The battery bay of an electric tractor opens upward, and its cover must come off without a tool and let the charging gas out. From the tractor's front cover and centreline, the bay's opening runs from 732 to 1,091 and is up to 445 to each side, but only 380 ahead of 800, in a flat top plate 498 to each side. Another lid ends at 722, and a hood begins at 1,130, with screw heads and fan guards on its face that reach up to 14 forward above the cover. Four screw heads, 10 mm across and 6 high, stand on the plate as locating pegs at ±472, 760 and 940 back. Seen from the front, a charging socket fills the left rear corner, out from 446 and back from 1,020. A snap-in pull for 3 mm sheet needs a cut-out of 72.4 × 52.4. The gas needs 280 cm². Someone may lean on the cover with 200 N. We make 60 tractors a year.

Gravity and four pegs hold it, so this is a flat sheet with holes. I cut it from 3 mm DC01, which suits the pull; it weighs about 8.5 kg and stays put.

It measures 994 × 404, with 2 mm gaps to lid and hood, and a notch clears the socket by 2 to 3 mm. The 11 mm holes drop over the 10 mm heads with half a millimetre all round. To come off, it is lifted 10 mm, clear of the heads, drawn 20 mm forward from under the fan guards, and then lifted away.

Thirty-eight slots of 100 × 8 mm give 299 cm². They run fore and aft, along the short span, so the 12 mm ribs between them still carry load to the plate. Over the 359 mm span, 200 N spread on 300 mm of width gives about 40 MPa at mid-span, 59 at the slots' ends if it rests there, and 53 across the pull's cut-out.

The pull sits behind the slots. Edges are broken before powder coating.

CAD program (CadQuery, mm):

```python
"""Battery lid."""

import cadquery as cq

half_width, skin, lid_thick = 500, 2, 3
pull_cut = (72.4, 52.4)
battery_lid_y = (724, 1128)
lid_screw_x, lid_peg_y, peg_hole = 472, (760, 940), 11  # the battery lid lifts off its pegs without a tool
lid_pull_at, charge_socket_at = (-160, 920), (-472, 1073)
battery_vent = 8
lid_vents, lid_vent_long, lid_vent_pitch, lid_vents_y = 38, 100, 20, 800  # 300 cm2 out, and as much in through the side panels; EN 62485-3 asks 280 each way for this battery
side_out = half_width - skin
lid_pegs = [(x, y) for y in lid_peg_y for x in (-lid_screw_x, lid_screw_x)]

front, back = battery_lid_y
edge, notch_x, notch_y = side_out - 1, charge_socket_at[0] + 28, charge_socket_at[1] - 56

pull = (
    cq.Workplane("XY", origin=(*lid_pull_at, 0))
    .rect(*pull_cut)
    .extrude(lid_thick)
    .edges("|Z")
    .fillet(2)
)

lid = (
    cq.Workplane("XY")
    .polyline([(-edge, front), (edge, front), (edge, back), (notch_x, back), (notch_x, notch_y), (-edge, notch_y)])
    .close()
    .extrude(lid_thick)
    .edges("|Z")
    .edges("<X or >X or >Y")
    .fillet(3)
    .edges(cq.selectors.NearestToPointSelector((notch_x, notch_y, lid_thick / 2)))
    .fillet(5)
    .cut(pull)
    .faces(">Z")
    .workplane(origin=(0, 0, 0))
    .pushPoints(lid_pegs)
    .hole(peg_hole)
    .faces(">Z")
    .workplane(origin=(0, lid_vents_y, 0))
    .rarray(lid_vent_pitch, 1, lid_vents, 1)
    .slot2D(lid_vent_long, battery_vent, 90)  # the gas leaves at the bay's highest place
    .cutThruAll()
)

result = lid
```
